The underside of a robot's foot is closed by a flat cover, and we need the seal between them. Measured from the foot's centre, the opening has a radius of 68 mm and the recess round it a radius of 78.5 mm. With the cover screwed down on its own step, 1 mm remains between cover and recess. Eight M3 screws on a 73 mm radius, the first at 22.5°, pass through this gap, into threads that are open to the foot's inside. The seal must keep out splashes and dust to IP54, and survive the cover being taken off for repairs. We use 1,500 a year.

The cover stops on metal, so the screws can't crush the seal, and its free thickness alone sets the squeeze. I take 1.5 mm closed-cell EPDM foam, as open cells would let water through: in a 1 mm gap it is pressed by a third, which light M3 screws manage on a thin cover. A cord would need a groove of its own; a flat ring needs none.

The ring runs from 68 to 78 mm radius, which leaves 0.5 mm to the recess wall. Eight 3.4 mm holes clear the screws. On each side of a hole 3.3 mm of foam remains, so the seal is unbroken inside the screw circle. Water that creeps past a screw's head could still follow the open thread into the foot, so the screws are set with medium threadlocker, put on afresh each time the cover has been off. The ring is die-cut from sheet in one stroke, holes included.

The part in CadQuery (millimetres):

```python
"""Base gasket."""

import cadquery as cq

CLEAR = {3: 3.4}
COVER = dict(opening=68, gasket=78, screw_r=73, screws=8)  # closes the base from below
GASKET_T = 1.5

inner = COVER["opening"]
outer = COVER["gasket"]
t = GASKET_T

disc = (
    cq.Workplane("XY")
    .circle(outer)
    .circle(inner)
    .extrude(t)
    .faces(">Z")
    .workplane(origin=(0, 0, 0))
    .polarArray(COVER["screw_r"], 180 / COVER["screws"], 360, COVER["screws"])
    .hole(CLEAR[3])
)

result = disc
```
